The right wheel of a robot vacuum hangs on a swing arm, formed by this part and a flat cover. Datum: wheel axis at the motor's mounting plane; x toward the motor, y up, z outward; mm.

- Motor at x 56.7, behind z 0: can 27.7, boss 10, two M2.5 screws at y ±8.
- Axle bush 8 × 6, z −7.4 to −1.4; the wheel's hub leaves 13.8 round it.
- Gear pins 2 × 16 from z 0, at x 18.9 and 37.8. Gears 31 across, 3.4 wide: from z 2.4 (x 37.8), 6.2 (x 18.9), 10 (x 0). Cover, 2 thick, at z 14, on 2.2 × 6.5 tapping screws.
- The arm drops 28° about the motor's axis, in a 31.3 bore at z −21 to −23.2.
- At full drop it presses a switch lever 21 above that axis, z −10.5.
- Spring loop for a 4.8 pin, 26 above that axis, z 6: 12.5 N.
- Wheel load 13.5 N. Hair, dust. 60,000 a year.

The arm turns about the motor's own axis, so the motor needs a housing there anyway. A sleeve round the can does both jobs: 33.2 mm across, stepping down to a 31.05 mm journal that runs in the 31.3 mm bore. No separate pivot pin is needed on this side.

The draft of the motor's holes in the floor narrows them by 0.14 mm toward the motor. They are 10.2 and 2.9 mm wide at z 2, which leaves 10.06 mm at z 0 for its 10 mm boss and 2.76 mm for its M2.5 screws. From 10.1 and 2.7 mm they would narrow to 9.96 and 2.56 mm, and the boss would bind.

The gears lie in a tray 14 mm high with 2 mm walls and floor, closed by the cover against hair. Its ends have a radius of 18.5 mm, which leaves about 1 mm round the gears. Bosses under the two pins rise to 6.1 and 2.3 mm, 0.1 mm short of their gears.

The bush presses into a 12 mm boss with six crush ribs, which fits inside the wheel's hub. A cam on the sleeve, 21.1 mm in radius, points straight up at full drop and works the switch. One of the four cover-screw bosses stands 26 mm above the pivot and is also the spring's pin.

All this is one ABS injection moulding. A solid cam would be almost 6 mm thick where it joins the sleeve, beside walls of 2 mm: it would sink, and hold up the cooling. So the cam has a three-cornered core hole from z −14 to −1.5, which leaves at least 1.5 mm round it, and about 4 mm at the thickest spot. The sleeve runs on past the cam's end, so the hole keeps 0.3 mm outside it, and its core draws straight out.

CAD program (CadQuery, mm):

```python
"""Right gear case."""

from math import cos, radians, sin, tan
import cadquery as cq


def polar(r, angle, about=(0, 0)):
    return about[0] + r * cos(radians(angle)), about[1] + r * sin(radians(angle))


DRAFT = 0.6
COVE = 1
SMALL_BOSS = 4.8
SMALL_PILOT = 1.8
TIGHT, PIN_TIGHT = 0.04, 0.03  # interference of press fits that are captive, keyed or ribbed as well
CRUSH = 0.2
LIP = (70.2, 72.2)
WHEEL_D = 68
AXLE_Z = WHEEL_D / 2
MODULE = 0.6
PINION = 13
GEAR = 50
STAGE = MODULE * (PINION + GEAR) / 2
ARM, DROP = 3 * STAGE, 28
PLANES = (2.4, 6.2, 10)
CASE_R = 18.5
CASE_H = 14
LUG_R = 26
CASE_SCREWS = [(STAGE / 2, 16.6), (STAGE / 2, -16.6), (ARM + 14.5, 0), (ARM, LUG_R)]  # the spring hooks on the last one's boss
CRADLE_TOP = LIP[0] - 0.2
SWITCH_FOOT = 2.9
LEVER_ROOT = (-8.6, 7.6)
LEVER_L = 16
LEVER_FREE = 21
LEVER_PRESSED = 14.5
LEVER_TIP = polar(LEVER_L, LEVER_FREE - LEVER_PRESSED, LEVER_ROOT)
DROP_SEAT = CRADLE_TOP - 2.4
CAM_R = DROP_SEAT - SWITCH_FOOT - LEVER_TIP[1] - 0.15 - AXLE_Z
MOTOR_D = 27.7
MOTOR_SCREWS = 16


def level(z):
    return cq.Workplane("XY", origin=(0, 0, z))


def cones(d, z0, z1, points=((0, 0),), draft=DRAFT):
    """Round solids with the diameter d at z0, drafted so that they grow thinner toward z1."""
    h = abs(z1 - z0)
    cone = cq.Solid.makeCone(
        d / 2, d / 2 - h * tan(radians(draft)), h, cq.Vector(0, 0, z0), cq.Vector(0, 0, 1 if z1 > z0 else -1)
    )
    return cq.Workplane("XY").pushPoints(list(points)).eachpoint(lambda loc: cone.moved(loc))


def case_outline(z, grow=0):
    d = 2 * (CASE_R + grow)
    return cq.Workplane("XY", origin=(ARM / 2, 0, z)).slot2D(ARM + d, d)


def lug_outline():
    points = [(ARM - 11, 16), (ARM + 9, 15), (ARM + 3.5, LUG_R + 3.5), (ARM - 3.5, LUG_R + 3.5)]
    return cq.Sketch().polygon(points + points[:1]).vertices(">Y").fillet(3)


def make_gear_case():
    pins = [(STAGE, 0), (2 * STAGE, 0)]
    arm = [(ARM, 0)]

    case = (
        case_outline(0).extrude(CASE_H, taper=DRAFT)
        .union(level(0).placeSketch(lug_outline()).extrude(2, taper=DRAFT))
        .cut(case_outline(CASE_H, -2).extrude(2 - CASE_H, taper=DRAFT))
        .union(cones(SMALL_BOSS, 0, CASE_H, CASE_SCREWS))
        .cut(cones(SMALL_PILOT, CASE_H, CASE_H - 7, CASE_SCREWS))
    )
    # The corners round the floor, the lug's root and its boss, but not the lug's rim
    case = (
        case.edges()
        .filter(lambda e: abs(e.Center().z - 2) < 0.01 and (e.Center().y < 20 or e.IsClosed()))
        .fillet(COVE)
    )
    case = (
        case.union(cones(5.6, 2, PLANES[1] - 0.1, pins[:1]))
        .union(level(2).pushPoints(pins[1:]).circle(5.6 / 2).extrude(PLANES[0] - 0.1 - 2))
    )

    # The sleeve round the motor is the arm's inner pivot
    case = (
        case.union(cones(33.2, 0, -20.7, arm, 1))
        .union(cones(31.05, -20.7, -23.5, arm, 1))
        .cut(cones(MOTOR_D + 1.1, -23.5, 0, arm, 1))
        .union(cones(12, 0, -7.4))
    )
    case = case.edges().filter(lambda e: abs(e.Center().z) < 0.01 and e.IsClosed()).fillet(COVE)

    # The sleeve's cam changes the drop switch over when the wheel has fallen by 20
    cam = [polar(r, a, (ARM, 0)) for r, a in ((16, 50), (CAM_R, 90 - DROP - 3), (CAM_R, 90 - DROP + 3), (16, 88))]
    case = case.union(level(0).polyline(cam).close().extrude(-14, taper=0.5))
    # It is cored against sinking, outside the sleeve, so that the core draws out past it
    core = [polar(r, a, (ARM, 0)) for r, a in ((16.8, 58), (19.4, 63), (16.8, 72))]
    core_outline = cq.Sketch().polygon(core + core[:1]).vertices().fillet(0.4)
    case = case.cut(level(-14).placeSketch(core_outline).extrude(12.5, taper=DRAFT))

    case = case.union(level(0).pushPoints(pins).circle(4.4 / 2).extrude(-1.1))

    # The seat of the pressed bush: a drafted lead-in, then a straight land with crush ribs
    ribs = level(-4.3).polarArray((8 - CRUSH) / 2 + 0.8, 30, 360, 6).circle(1.6 / 2).extrude(2.9)
    case = (
        case.cut(cones(8 + 0.2, -7.4, -4.3))
        .cut(level(-4.3).circle((8 - TIGHT) / 2).extrude(2.9).cut(ribs))
        .cut(cones(7.1, -1.4, 0, draft=2))
        .cut(cones(7.1, 2, 0, draft=2))
    )

    # Holes for the motor's boss of 10 and its M2.5 screws, with room for their draft
    case = (
        case.cut(cones(10.2, 2, 0, arm, 2))
        .cut(cones(2.9, 2, 0, [(ARM, s * MOTOR_SCREWS / 2) for s in (1, -1)], 2))
    )

    # The seats of the pressed pins
    return (
        case.cut(cones(2 + 0.2, PLANES[1], 2.9, pins))
        .cut(level(0).pushPoints(pins).circle((2 - PIN_TIGHT) / 2).extrude(2.9))
    )


result = make_gear_case()
```
